Copper coils fed from a 600 V link lie in the slots of a motor's steel stack, and this piece keeps them off the steel at up to 155 °C. The stack is 60 mm long; measured from the motor's axis, each slot starts at 61.5 mm, where it is 5.2 mm wide behind a 2.8 mm mouth, widens by 10° and ends in a 3.9 mm radius about 76.5 mm. A separate wedge will later close the mouth from inside, the wires bend away just past both ends of the stack, and 720,000 pieces are needed a year.

Coil and steel must be parted along the slot's whole wall and at its sharp ends. One U-shaped sheet does this without a seam. It is die-cut from DMD, a PET laminate rated for 155 °C, and formed hot to the round bottom.

At 0.25 mm it takes 0.5 mm of the slot's width and leaves the rest to copper. The blank is about 42 mm wide: two legs of 14.7 mm and the bend. The legs end at 61.5 mm, under the tooth tips. These overhang by (5.2 - 2.8)/2 = 1.2 mm a side and keep the liner from creeping into the bore.

It is 66 mm long, so a 3 mm cuff stands out at each end, where the wires would otherwise bend over the steel's edge.

CAD program (CadQuery, mm):

```python
"""Slot liner."""

from math import cos, radians, sin, tan
import cadquery as cq

BAND_L = 54
SHEET_T, END_SHEETS = 0.5, 6
IRON_L = BAND_L + 2 * END_SHEETS * SHEET_T
SLOTS = 36
SLOT_NECK = 61.5
SLOT_CENTRE = 76.5
SLOT_R = 3.9
SLOT_PITCH = 360 / SLOTS
FILM_T, LINER_CUFF = 0.25, 3


def polar(radius, angle):
    return radius * cos(radians(angle)), radius * sin(radians(angle))


SLOT_TAPER = SLOT_PITCH / 2  # the teeth have parallel flanks


def slot_half_width(x, inset=0):
    return (x - SLOT_CENTRE) * tan(radians(SLOT_TAPER)) + (SLOT_R - inset) / cos(radians(SLOT_TAPER))


def slot_outline(start, inset=0):
    """The room of the slot that lies along X, from start to the slot's round bottom."""
    radius, half = SLOT_R - inset, slot_half_width(start, inset)
    dx, dy = polar(radius, 90 + SLOT_TAPER)
    return (
        cq.Workplane("XY")
        .moveTo(SLOT_CENTRE + dx, dy)
        .lineTo(start, half)
        .lineTo(start, -half)
        .lineTo(SLOT_CENTRE + dx, -dy)
        .threePointArc((SLOT_CENTRE + radius, 0), (SLOT_CENTRE + dx, dy))
        .close()
    )


LINER_L = IRON_L + 2 * LINER_CUFF

liner = (
    slot_outline(SLOT_NECK)
    .extrude(LINER_L / 2, both=True)
    .cut(slot_outline(SLOT_NECK - 1, FILM_T).extrude(LINER_L / 2, both=True))
)

result = liner
```
